Background: an attendant locks a patient lift's castors with a lever whose pivot is beside the mast. This piece brings the handle round to the front of the battery.

- It starts on the end of a lever plate 8 mm thick, 100 mm from the pivot, in the plate's mid-plane.
- The hand holds it on a line parallel to the pivot's axis, about 210 mm from it.
- A bought push-on grip, 10 mm bore and 88 mm long, covers the held end.
- The battery is 112 mm wide. Its middle is 74 mm inward from the plate's mid-plane, and its front is 115 mm ahead of the pivot. The lever turns up to 29° each way and must not touch it.
- Normal pull is 50 N; allow 150 N for a careless knock.
- 150 a year, wiped with disinfectant.

The handle has to pass beside the battery and then cross in front of it. One rod with one right-angle bend does both, and the grip sets its diameter at 10 mm.

From the plate it runs out to 208 mm from the pivot, then turns and reaches 112 mm across, past the battery's middle. Beside the battery there are 74 - 56 - 5 = 13 mm of air.

A 150 N knock at the middle of the grip, about 70 mm across, bends the rod at its weld with 150 × 108 = 16 N m and twists it with about 11 N m. That is 165 MPa and 55 MPa, together about 190 MPa, which S355 carries without a lasting bend.

The bend has a 15 mm centreline radius: tight enough to leave a straight length for the grip. The rod is welded to the plate and chromed with it, and the grip is pushed on last.

The model, in build123d:

```python
"""Lever rod."""

from build123d import *

LEVER_X = 70
LEVER_T = 8
LEVER_NOSE = 100
LEVER_REACH = 208
LEVER_ROD_D = 10
LEVER_BEND = 15
LEVER_TIP_X = -38
CUT = Mode.SUBTRACT


def bent_tube(path, d, wall=None):
    with BuildPart() as part:
        with BuildSketch(Plane(path @ 0, z_dir=path % 0)):
            Circle(d / 2)
            if wall:
                Circle(d / 2 - wall, mode=CUT)
        sweep(path=path)
    return part.part


LEVER_ACROSS = LEVER_X + LEVER_T / 2 - LEVER_TIP_X

with BuildLine() as path:
    FilletPolyline((LEVER_NOSE, 0, 0), (LEVER_REACH, 0, 0), (LEVER_REACH, 0, -LEVER_ACROSS), radius=LEVER_BEND)

result = bent_tube(path.wire(), LEVER_ROD_D)
```
